Under the plate on a flame-cutting table lies a loose grid, and this is the strip that runs in one of its two directions. It rests on ledges 45 mm wide at both ends, between rims 1,484 mm apart that rise 45 mm above the ledge. Eight slats, 5 mm thick, cross it at right angles at 85, 255, 425 and 595 mm either side of its middle; they stand on the same ledge height and are slotted from below, 6 mm wide and 27.5 mm deep. The plate lies 72 mm above the ledge, and the strip must stay well below it. It may have to bear 440 N, spread over the crossings. The torch burns it, so it must lift out by hand; 1,600 a year.

Since the torch will destroy it, the strip should be one flat laser-cut piece with no finish. I use 5 mm S235, 1,480 mm long, which leaves 2 mm of play at each rim for heat and scale.

At 55 mm high it stays 17 mm under the plate. Eight slots from above, 27.5 mm deep, meet the slats' slots from below, so both lie level on the ledge and hold each other upright without fasteners. The slots are 6 mm wide for the 5 mm slats, so that a warped one still comes out.

The slots set the strength. With 27.5 mm of height left, the section has 630 mm³, and 440 N x 1,480 / 8 gives about 129 MPa against 235.

The ends slope down over the last 30 mm to the height of the rim, so no square corner stands above it.

The part in CadQuery (millimetres):

```python
"""Cross strip, drawn lying flat: its length runs along x, with its middle at x = 750, and its height along y, with the ledge at y = 0. Slotted from above."""

import cadquery as cq

TABLE, TABLE_H = 1500, 700
ANGLE, ANGLE_T = 50, 5
FRAME_Z = TABLE_H - ANGLE
GRID_T, GRID_H, GRID_L, GRID_PLAY, GRID_RAMP = 5, 55, 1480, 1, 30
GRID_Z = FRAME_Z + ANGLE_T
SLAT_PITCH = 170
SLAT_YS = [TABLE / 2 + (k - 3.5) * SLAT_PITCH for k in range(8)]


def grid_strip():
    """A strip on edge, its ends sloping down to the frame's rim."""
    x0, x1, rim = (TABLE - GRID_L) / 2, (TABLE + GRID_L) / 2, TABLE_H - GRID_Z
    return (
        cq.Workplane("XY")
        .polyline([(x0, 0), (x1, 0), (x1, rim), (x1 - GRID_RAMP, GRID_H), (x0 + GRID_RAMP, GRID_H), (x0, rim)])
        .close()
        .extrude(GRID_T)
    )


slots = (
    cq.Workplane("XY")
    .pushPoints([(y, GRID_H) for y in SLAT_YS])
    .rect(GRID_T + GRID_PLAY, GRID_H)
    .extrude(GRID_T)
)
strip = grid_strip().cut(slots)

result = strip
```
